A robot's forearm is two pieces: a tube, and a fork in front that holds the wrist. Your piece is the tube. Datum: the joint with the fork, x rearward along the roll axis.

- Rear, x = 478: roll reducer's turning face, Ø182, pilot Ø140 × 4, twelve M10 bolts on Ø158 coming from behind. Round it the reducer's case stands still: Ø216 from 3 behind the face, Ø264 from 10 behind.
- Front, x = 0: fork face Ø190 with a Ø96 bore, 37 deep, and an open room beyond; twelve M10 threads on Ø116; two Ø12 pins at 75 radius, each midway between two threads: at y 75, z 0 and at y −65, z 37.5 (z up).
- A drive tube runs through the middle. Its front bearing, 68 × 15, sits at x −82 to −67, with a 60 × 7 seal behind it.
- Load: up to 7000 N m of bending at the rear, 2640 N m of roll torque.
- It enters wash machines, so the outside near the fork must be smooth, with nothing to catch swarf.
- Every kilogram loads the elbow. Yearly need: 300.

Weight far out on the arm decides the material: aluminium A356, heat-treated to T6. The shape is nearly a body of revolution, so it is sand-cast in a split pattern round one core and only its ends are turned.

The barrel grows from Ø190 to Ø216 with a 9 mm wall. Even if all 7000 N m acted at the narrow end, the stress there would be 7000 / 221 = 32 MPa.

The outside stays smooth because the fork's bolts lie inside. They pass a 22 mm thick inner flange and are reached through the Ø140 rear bore. Each needs a hardened self-aligning washer, Ø21, under its head. It takes up the slant of the cast face and spreads the bolt's 35 kN over 251 mm², which makes 139 MPa; the bare Ø16 head would press with 330, and A356-T6 yields at about 165. Their friction carries the roll torque: at 35 kN each, 0.15 × 12 × 35 × 0.058 = 3.7 kN m against 2.64. The pin holes have 0.2 mm of play, so the pins only set the angle and don't fight the spigot.

That spigot, a Ø96 nose, runs 82 mm forward into the fork. It centres the joint and carries the drive tube's bearing and seal in its bore.

CAD program (FreeCAD, mm):

```python
"""Forearm tube. Here x = 0 is the wrist centre: the joint with the fork lies at x = 440, the roll reducer's face at x = 918."""

import math
import FreeCAD as App
import Part
from FreeCAD import Vector

FOREARM_LENGTH = 1250  # axis 3 to the wrist centre
DOWN = Vector(0, 0, -1)
FAR = Vector(0, 1, 0)
FRONT = Vector(-1, 0, 0)
REAR = Vector(1, 0, 0)
STOCK = 3  # left on castings where they are machined
LEAD_IN = 0.5
DRAFT = math.tan(math.radians(1.2))  # of castings from a plain pattern
SLIP = 0.04  # an h7 spigot is this much under its H7 seat; the nose is twice this under its bore
GRIP = 0.015
PITCH = {3: 0.5, 5: 0.8, 6: 1, 8: 1.25, 10: 1.5, 12: 1.75, 16: 2}
TAP_DRILL = {3: 2.5, 5: 4.2, 6: 5, 8: 6.8, 10: 8.5, 12: 10.2, 16: 14}
CLEAR = {3: 3.4, 5: 5.5, 6: 6.6, 8: 9, 10: 11, 12: 13.5, 16: 17.5}


def ring(x, radius, angles):
    """Points on a bolt circle about the x axis; a count gives even steps, the first half a step from the part's y."""
    angles = [(k + 0.5) * 360 / angles for k in range(angles)] if isinstance(angles, int) else angles
    return [Vector(x, radius * math.cos(math.radians(a)), radius * math.sin(math.radians(a))) for a in angles]


# Rows of holes: spots, way, d, depth, the thread's depth; drilled against way
def tapped(spots, way, size, thread):
    return spots, way, size, thread + 3 * PITCH[size], thread


def gauge(spot, way, depth=8):
    """One of the two reamed holes that a pin gauge lines up when an axis is at zero"""
    return [spot], way, 6, depth, 0


def cleared(spots, way, size, depth):
    return spots, way, CLEAR[size], depth, 0


RV4_PILOT = 140
RV4_CARRIER_BOLTS = (10, 79, 12)  # size, radius, count
LARGE_MITRE_BACK = 70  # its shoulder, from the apex

ROLL_OUTPUT_X = -332
TUBE_SEAL = (44, 60, 7)  # shaft, seat, width; it keeps the fork's grease out of the tube
CROSS_X = 288  # wrist centre to the shaft across the fork that the drive tube turns through mitre gears
NECK_X, ROOT_X = 440, FOREARM_LENGTH + ROLL_OUTPUT_X  # tube and fork are two castings
NECK_RADIUS, NOSE_D, NOSE_X, NOSE_BORE = 95, 96, CROSS_X + LARGE_MITRE_BACK, 54
SEAL_GAP = 1
NECK_BOLTS = (10, 58, 12)
RETAINER_BOLTS = (5, 40, 3)
NECK_FLANGE = 22
NECK_DOWEL_D, NECK_DOWELS = 12, ring(NECK_X, 75, (0, 150))  # they clock the fork; the nose centres it, and the bolts' friction carries the roll torque
NECK_DOWEL_PLAY = 0.2  # in the tube, so that both dowels go in beside the nose
TUBE_OUTLINE = [(0, NECK_X - STOCK), (NECK_RADIUS, NECK_X - STOCK), (96, 620, 3000), (108, 867, 5), (125, 868, 6), (125, 893), (130, 895, 3), (130, ROOT_X + 7 + STOCK), (0, ROOT_X + 7 + STOCK)]  # radius, x
TUBE_HOLES = [
    cleared(ring(NECK_X, *NECK_BOLTS[1:]), FRONT, NECK_BOLTS[0], NECK_FLANGE + 2),
    (NECK_DOWELS, FRONT, NECK_DOWEL_D + NECK_DOWEL_PLAY, 15, 0),
    gauge(Vector(ROOT_X - 10, 130, 0), FAR),
    tapped(ring(ROOT_X, *RV4_CARRIER_BOLTS[1:]), REAR, RV4_CARRIER_BOLTS[0], 26),
    tapped([Vector(707, y, -112) for y in (-21, 21)], DOWN, 8, 12),
    tapped(ring(NOSE_X, *RETAINER_BOLTS[1:]), FRONT, RETAINER_BOLTS[0], 13),
]


def outline(corners):
    """A face in the XY plane with corners (radius, x) or (radius, x, rounding)."""
    points, edges, stops = [Vector(c[1], c[0], 0) for c in corners], [], []
    for k, (corner, p) in enumerate(zip(corners, points)):
        if len(corner) < 3:
            stops.append((p, None, p))
            continue
        a, b = (points[k - 1] - p).normalize(), (points[(k + 1) % len(points)] - p).normalize()
        half = a.getAngle(b) / 2
        run = corner[2] / math.tan(half)
        stops.append((p + a * run, p + (a + b).normalize() * (corner[2] * (1 / math.sin(half) - 1)), p + b * run))
    for k, (start, middle, end) in enumerate(stops):
        if middle is not None:
            edges.append(Part.Arc(start, middle, end).toShape())
        following = stops[(k + 1) % len(stops)][0]
        if (following - end).Length > 1e-6:
            edges.append(Part.LineSegment(end, following).toShape())
    return Part.Face(Part.Wire(edges))


def spun(corners, spot=Vector(0, 0, 0), way=REAR):
    """An outline in (radius, height), turned about the line through spot."""
    solid = outline(corners).revolve(Vector(0, 0, 0), REAR, 360)
    solid.Placement = App.Placement(spot, App.Rotation(REAR, way))
    return solid


def slot(x, y, radius, z):
    """Two half circles about (x, -y) and (x, y), and their tangents."""
    return Part.Wire([
        Part.LineSegment(Vector(x + radius, -y, z), Vector(x + radius, y, z)).toShape(),
        Part.Arc(Vector(x + radius, y, z), Vector(x, y + radius, z), Vector(x - radius, y, z)).toShape(),
        Part.LineSegment(Vector(x - radius, y, z), Vector(x - radius, -y, z)).toShape(),
        Part.Arc(Vector(x - radius, -y, z), Vector(x, -y - radius, z), Vector(x + radius, -y, z)).toShape(),
    ])


def lug(x, y, radius, start, end):
    """A slot-shaped prism that narrows by the draft from start to end."""
    return Part.makeLoft([slot(x, y, radius, start), slot(x, y, radius - abs(end - start) * DRAFT, end)], True, True)


def drilled(spots, way, d, depth, tap):
    """What the drills and taps of a row take away. Threads are plain, at the major diameter."""
    r = (TAP_DRILL[d] if tap else d) / 2
    mouth = [(d / 2, STOCK), (d / 2, -tap), (r, -tap)] if tap else [(r, STOCK)]
    shape = [(0, STOCK), *mouth, (r, -depth), (0, -depth - r * math.tan(math.radians(31)))]
    return [spun(shape, spot, way) for spot in spots]


def tube_skin():
    nose = Part.makeCylinder(NOSE_D / 2 + STOCK, NECK_X - NOSE_X + STOCK, Vector(NOSE_X - STOCK, 0, 0), REAR)
    skin = spun(TUBE_OUTLINE).fuse(nose).removeSplitter()
    skin = skin.fuse(lug(707, 21, 12.5, -90, -112))
    skin = skin.fuse(lug(862, 14, 11, 95, 134))  # lug on top of the root
    return skin.removeSplitter()


def tube_room(past=1):
    """The tube's bore as it is cast; it runs past both ends."""
    front = [(0, NOSE_X - STOCK - past), (NOSE_BORE / 2, NOSE_X - STOCK - past), (NOSE_BORE / 2, NECK_X + NECK_FLANGE), (86, NECK_X + NECK_FLANGE, 8), (87, 620, 3000)]
    return spun([*front, (99, ROOT_X - 36, 8), (RV4_PILOT / 2 - STOCK, ROOT_X - 36), (RV4_PILOT / 2 - STOCK, ROOT_X + 10 + past), (0, ROOT_X + 10 + past)])


ROOT_BORE, NOSE_SPIGOT = RV4_PILOT, NOSE_D - 2 * SLIP
TUBE_ROOT = [(ROOT_BORE / 2, ROOT_X - 37), (ROOT_BORE / 2, ROOT_X - LEAD_IN), (ROOT_BORE / 2 + LEAD_IN, ROOT_X), (112, ROOT_X), (112, ROOT_X + 7), (140, ROOT_X + 7)]  # radius, x
NOSE_SEAL_X = NOSE_X + 15 + SEAL_GAP + TUBE_SEAL[2]
TUBE_NOSE = [(TUBE_SEAL[1] / 2, NOSE_SEAL_X), (TUBE_SEAL[1] / 2, NOSE_X + 15 + LEAD_IN), (TUBE_SEAL[1] / 2 + LEAD_IN, NOSE_X + 15), ((68 - GRIP) / 2, NOSE_X + 15), ((68 - GRIP) / 2, NOSE_X + LEAD_IN), (34 + LEAD_IN, NOSE_X),
             (NOSE_SPIGOT / 2 - LEAD_IN, NOSE_X), (NOSE_SPIGOT / 2, NOSE_X + LEAD_IN), (NOSE_SPIGOT / 2, NECK_X), (100, NECK_X)]

tube = tube_skin()
tube = tube.cut(tube_room())
tube = tube.cut(spun([(0, ROOT_X - 37), *TUBE_ROOT, (140, ROOT_X + 20), (0, ROOT_X + 20)]))
tube = tube.cut(spun([(0, NOSE_SEAL_X), *TUBE_NOSE, (100, NOSE_X - 10), (0, NOSE_X - 10)]))
for row in TUBE_HOLES:
    tube = tube.cut(drilled(*row))

result = tube.removeSplitter()
Part.show(result)
```
